The hydraulic tank of a slope mower is an open steel trough with 3 mm walls, 526 mm wide and 172 mm from front to rear over its rim. It needs a top that stays tight on any slope. Measured from the middle and the front face, a filler neck, 42 mm outside and 35 mm bore, stands 200 mm to the right and 118 mm back. A return fitting with a pipe of 21 mm bore below it stands 200 mm to the left, also 118 mm back. A shelf hangs 21 mm above the rim. The breather holds up to 0.7 bar inside, and the oil runs hot. The outside sees mud and water. We build 150 tanks a year.

Pressure sets the thickness. At 0.7 bar, over the 166 mm between the walls, a 3 mm plate with freely resting edges sees about 0.75 × 0.07 × 166²/3² = 161 MPa, and less once it is welded all round. That is safe for S235, so the lid stays flat and needs no ribs, and 18 mm of air remains under the shelf. Laser-cut to 523 × 169 mm, it ends 1.5 mm inside the trough's outer faces on every side, and half of the rim stays bare for the weld. A flush lid of 526 × 172 mm would cover the whole 3 mm rim and close the corner, so that the continuous weld would have no groove to fill and would hold by a shallow seam only. The holes are placed from the trough's front face, so their centres lie 116.5 mm from the lid's own front edge. The lid's two holes match the bores of the neck and the return pipe, 35 and 21 mm, so both fittings stand on solid plate and are welded round the outside. Only the outside is coated, since paint inside could flake into the oil.

CAD program (CadQuery, mm):

```python
"""Oil tank lid, placed as on the machine: x = 0 is the tank's middle and +x its left,
y = 398 is the trough's front face and +y runs rearward, and z = 427 is the rim."""

import cadquery as cq

OIL_HALF = 260
OIL_Y = (398, 610)
OIL_TOP = 430
OIL_LEAN = 40
OIL_T = 3
OIL_PIPE = (25, 2)
FILLER_AT = (-200, 516, OIL_TOP)
RETURN_AT = (200, 516, OIL_TOP)

OIL_RIM = OIL_TOP - OIL_T
OIL_BORE = OIL_PIPE[0] - 2 * OIL_PIPE[1]
FILLER_BORE = 35
LID_INSET = OIL_T / 2  # leaves half of the rim bare for the weld

LID_WIDTH = 2 * (OIL_HALF + OIL_T - LID_INSET)
LID_DEPTH = OIL_Y[1] - OIL_LEAN - OIL_Y[0] - 2 * LID_INSET

result = (
    cq.Workplane("XY", origin=(0, OIL_Y[0] + LID_INSET, OIL_RIM))
    .box(LID_WIDTH, LID_DEPTH, OIL_T, centered=(True, False, False))
    .edges("|Z")
    .fillet(1)
    .faces(">Z")
    .workplane(origin=FILLER_AT)
    .hole(FILLER_BORE)
    .faces(">Z")
    .workplane(origin=RETURN_AT)
    .hole(OIL_BORE)
)
```
